- Carries the charging socket of an outdoor robot on a sloping panel of its welded aluminium hull.
- The panel is 3 mm thick, falls 30 degrees toward the tail, and has a 24 mm hole on the socket's axis.
- The plug must go in straight down: a vertical plate stands 32 mm behind the socket's axis, toward the tail.
- Socket: body 18 mm in diameter and 13 mm deep below its flange; flange 30 mm square on a 1 mm gasket; four M3 screws on a 23 mm square.
- Water must not reach the hull through the screw holes.
- Load: a careless push or pull on the plug, taken as 100 N.
- One a robot, 40 a year.

A socket square to the panel would lean 30 degrees toward the plate behind it, and the plug would run into that. A wedge sets it upright. I saw it from 35 mm square 6061 bar, with one end at 30 degrees, and mill its sides to 34; at this number a casting or a folded box would only add work.

The square leaves 2 mm round the 30 mm flange. On its axis the wedge is 16 mm high, from 6 mm at its low edge to 26 at the high one. The 19 mm bore clears the socket's body, and where it meets the slope it is 22 mm long, inside the panel's 24 mm hole.

The M3 holes are blind, with 6 mm of thread and 7 mm of drilling. Even on the low side more than 1.5 mm of metal stays under them, so no water gets past the screws. The foot is welded to the panel all round, or rain would creep under it into the 24 mm hole.

The part in CadQuery (millimetres):

```python
"""Socket boss. Welded to the sloping panel, so that the charger's plug goes in from above, clear of the plate behind it. The origin is the middle of its top, and the tail lies toward -y"""

import math
import cadquery as cq

PITCH = {2.5: 0.45, 3: 0.5, 4: 0.7, 5: 0.8, 6: 1, 8: 1.25, 10: 1.5}  # metric coarse threads
BEVEL = 30
SOCKET_HOLE = 19
SOCKET_SCREWS = 23
SOCKET_BOSS = 34
SOCKET_RISE = 16
SOCKET_THREAD = 6

half = SOCKET_BOSS / 2
slope = half * math.tan(math.radians(BEVEL))

boss = (
    cq.Workplane("YZ")
    .polyline([(-half, 0), (-half, -SOCKET_RISE - slope), (half, -SOCKET_RISE + slope), (half, 0)])
    .close()
    .extrude(half, both=True)
    .copyWorkplane(cq.Workplane("XY"))
    .pushPoints([(0, 0)])
    .hole(SOCKET_HOLE)
    .rarray(SOCKET_SCREWS, SOCKET_SCREWS, 2, 2)
    .hole(3, SOCKET_THREAD)  # M3
    .rarray(SOCKET_SCREWS, SOCKET_SCREWS, 2, 2)
    .hole(3 - PITCH[3], SOCKET_THREAD + 1)
)

result = boss
```
